One sheet of the stator core of a 2 kW servo motor; the sheets are bonded into a stack 60 mm long. Angles count from the middle of a tooth.
- Housing: aluminium, bore 120 H7, fitted at 150 C; must grip at 100 C.
- Rotor: 73 across, ten poles, 0.5 mm running gap, about 0.83 mWb a pole, up to 250 Hz.
- Winding: twelve coils, one to a tooth, each 50 turns of 1.0 mm wire, laid by a needle through the slot's mouth.
- End insulators: three 2.4 mm pegs on a 112 circle at 0, 150 and 210 degrees. Moulding shrinkage may shift each by 0.35 along its radius.
- Clocking pin: 4 mm, parallel to the 75 degree line and 12 mm to its clockwise side, its tip 57 from the axis along that line.
- 1.44 million sheets a year.

At this number a progressive die makes the sheet, from 0.5 mm M400-50A bought with bonding varnish. It is a closed ring, which stays round when the housing shrinks on it.

Teeth are 9.5 wide: 0.83 mWb over 9.5 x 60 mm is about 1.5 T. The ring is 5.8 deep behind the middle of a slot and carries half that flux there at about 1.2 T, or 1.4 T where the pin's groove narrows it to 4.9. Slot mouths of 3 mm let the needle in, and the shoes beside them hold the coils.

The rim is 120.2, so the fit starts 0.2 tight. Aluminium outgrows steel by about 0.11 by 100 C, and it still grips. The insulators' pegs stand in radial slots of 3.1 x 2.5. Three of them centre a moulding however much it has shrunk. The pin's groove is 4.2 wide with 0.3 under the tip: it guides the pack in and carries no torque.

CAD program (build123d, mm):

```python
"""Stator lamination."""

import math
from build123d import *

FRAME = 130
HALF = FRAME / 2
BORE = 120
STATOR_PIN = (4, 8)  # runs in the stack's groove, and clocks it as it drops into the hot housing
STATOR_PIN_X = 12
SHEET = 0.5
STATOR_D = BORE + 0.2  # the housing, bored H7, is shrunk over it at 150 C, and stays tight at 100 C
STATOR_BORE = 74
SLOTS = 12
SLOT_ANGLE = 360 / SLOTS
TOOTH_W = 9.5
SHOE_BACK = 38.6  # this and the next are measured along a tooth
SLOT_BACK = 52.5
SLOT_MOUTH = 3
SLOT_R = 0.75
PEG_CIRCLE = 112
PEG_ANGLES = (0, 150, 210)  # uneven, so that an insulator fits one way only
PEG_SLOT = (3.1, 2.5)  # length, width: three radial slots centre an insulator however much it has shrunk
PIN_GROOVE = (4.2, 0.3)  # width, room under the pin


def polar(radius, angle):
    return radius * math.cos(math.radians(angle)), radius * math.sin(math.radians(angle))


def turned_by(point, angle):
    c, s = polar(1, angle)
    return (point[0] * c - point[1] * s, point[0] * s + point[1] * c, *point[2:])


PEGS = [polar(PEG_CIRCLE / 2, a) for a in PEG_ANGLES]
TEETH = [SLOT_ANGLE * (k + 0.5) for k in range(SLOTS)]


def outline(points, plane=Plane.XY):
    """A face through corners (x, y) or (x, y, radius)."""
    with BuildSketch(plane) as sketch:
        with BuildLine():
            Polyline(*[p[:2] for p in points], close=True)
        make_face()
        for x, y, radius in (p for p in points if len(p) == 3):
            fillet(sketch.vertices().sort_by_distance((x, y, 0))[0], radius)
    return sketch.sketch


def slot_corners(tooth_w, shoe_back, slot_back, radius):
    """One slot, about +x, from inside the bore."""
    c, s = polar(1, SLOT_ANGLE / 2)
    side = [
        (STATOR_BORE / 2 - 2, SLOT_MOUTH / 2), ((shoe_back - SLOT_MOUTH / 2 * s) / c, SLOT_MOUTH / 2, 0.3),
        turned_by((shoe_back, -tooth_w / 2, 0.3), SLOT_ANGLE / 2), turned_by((slot_back, -tooth_w / 2, radius), SLOT_ANGLE / 2),
    ]
    return [*side, (slot_back / c, 0, radius), *[(p[0], -p[1], *p[2:]) for p in reversed(side)]]


STATOR_SLOT = slot_corners(TOOTH_W, SHOE_BACK, SLOT_BACK, SLOT_R)
GROOVE_FLOOR = HALF - STATOR_PIN[1] - PIN_GROOVE[1]
STATOR_NOTCH = [
    turned_by((STATOR_PIN_X + side * PIN_GROOVE[0] / 2, y, 0.3), -TEETH[0])
    for side, y in ((-1, GROOVE_FLOOR), (1, GROOVE_FLOOR), (1, BORE / 2 + 1), (-1, BORE / 2 + 1))
]

with BuildPart() as lamination:
    with BuildSketch():
        Circle(STATOR_D / 2)
        Circle(STATOR_BORE / 2, mode=Mode.SUBTRACT)
        with PolarLocations(0, SLOTS, SLOT_ANGLE / 2):
            add(outline(STATOR_SLOT), mode=Mode.SUBTRACT)
        with Locations(*[Location(place, angle) for place, angle in zip(PEGS, PEG_ANGLES)]):
            SlotOverall(*PEG_SLOT, mode=Mode.SUBTRACT)
        add(outline(STATOR_NOTCH), mode=Mode.SUBTRACT)
    extrude(amount=SHEET)

result = lamination.part
```
